In the head of a robot's wrist, a mitre gear drives the hollow input of the last reducer. This shaft joins them. Distances run along its axis from the point where the two gear axes cross.

- Mitre gear: bore 12, from 15.5 to 34, for a 4 × 4 × 12 key; mean tooth radius 15.5.
- Ball bearing 20 × 42 × 12, from 42 to 54. It is pressed on from the gear end, and its outer ring floats in the head.
- Reducer input: end face at 84.5, bore 29, six M3 threads on a 33.5 circle. It alone locates the shaft lengthwise.
- Peak torque 2.8 N m, either way, up to 3125 rpm.
- Runs in grease.
- 300 a year.

Stresses are low. The teeth push with 2.8 N m / 15.5 mm = 180 N, about 18 mm from the step behind the gear. That bends the 12 mm end to some 20 MPa before the keyway is counted. C45 as supplied is enough, and the shaft is turned from bar.

The diameters rise from the gear end so that each piece slides on in turn: 12 mm for the gear, 20 mm for the bearing, then a 25 mm shoulder at 54 that stops the bearing. The step at 34 stops the gear, which sets its mesh.

At the reducer, a flange 40 mm across and 5 mm thick takes the six M3 screws. Their heads clear the 25 mm shaft by 1.5 mm. A spigot of 28.96 mm, 4 mm long, centres the shaft in the input's bore. The keyway is milled 2.5 mm deep.

The model, in CadQuery:

```python
"""J6 shaft."""

import cadquery as cq

FLANGE_OUT = 152
LEAD_IN = 0.5
PILOT_PLAY = 0.04
TIGHT = 0.01  # a bearing's inner ring is pressed on its shaft (k5) on the bench; its outer ring then slides into an H7 bore by hand
CLEAR_M3 = 3.4

# The hollow strain wave unit
WAVE_25_OUT = 43
WAVE_25_TAIL = 6.5
WAVE_25_BORE = 29

J6_IN_CIRCLE = 33.5
MITRE_BACK = 34
MITRE_BORE = 12
TOOL_THICK = 18
J6_SEAT = FLANGE_OUT - TOOL_THICK - WAVE_25_OUT


def stepped(steps):
    """The half section of a turned piece, from its steps (diameter, from, to). Ends and outer shoulders get a lead-in."""
    points = [(0, steps[0][1])]
    for k, (d, low, high) in enumerate(steps):
        r = d / 2
        points += [(r - LEAD_IN, low), (r, low + LEAD_IN)] if k == 0 or d > steps[k - 1][0] else [(r, low)]
        points += [(r, high - LEAD_IN), (r - LEAD_IN, high)] if k == len(steps) - 1 or d > steps[k + 1][0] else [(r, high)]
    return points + [(0, steps[-1][2])]


J6_BEARING_BORE, J6_BEARING_WIDE = 20, 12  # 6004
J6_BEARING_AT = 42
J6_BEARING_END = J6_BEARING_AT + J6_BEARING_WIDE
MITRE_TIP = 16
KEY_WIDE, KEY_LONG, KEY_MIDDLE, KEY_FLOOR = 4, 12, 24.5, MITRE_BORE / 2 - 2.5
J6_IN_END = J6_SEAT - WAVE_25_TAIL

J6_SHAFT = stepped([
    (MITRE_BORE - 0.02, MITRE_TIP, MITRE_BACK),
    (J6_BEARING_BORE + TIGHT, MITRE_BACK, J6_BEARING_END),
    (25, J6_BEARING_END, J6_IN_END - 5),
    (40, J6_IN_END - 5, J6_IN_END),
    (WAVE_25_BORE - PILOT_PLAY, J6_IN_END, J6_IN_END + 4),
])

shaft = cq.Workplane("XZ").polyline(J6_SHAFT).close().revolve(360, (0, 0, 0), (0, 1, 0))

# keyway of the gear
keyway = (
    cq.Workplane("YZ", origin=(KEY_FLOOR, 0, KEY_MIDDLE))
    .slot2D(KEY_LONG, KEY_WIDE, 90)
    .extrude(KEY_WIDE)
)

# screws
screws = (
    cq.Workplane("XY", origin=(0, 0, J6_IN_END))
    .polarArray(J6_IN_CIRCLE / 2, 0, 360, 6)
    .circle(CLEAR_M3 / 2)
    .extrude(-6)
)

result = shaft.cut(keyway).cut(screws)
```
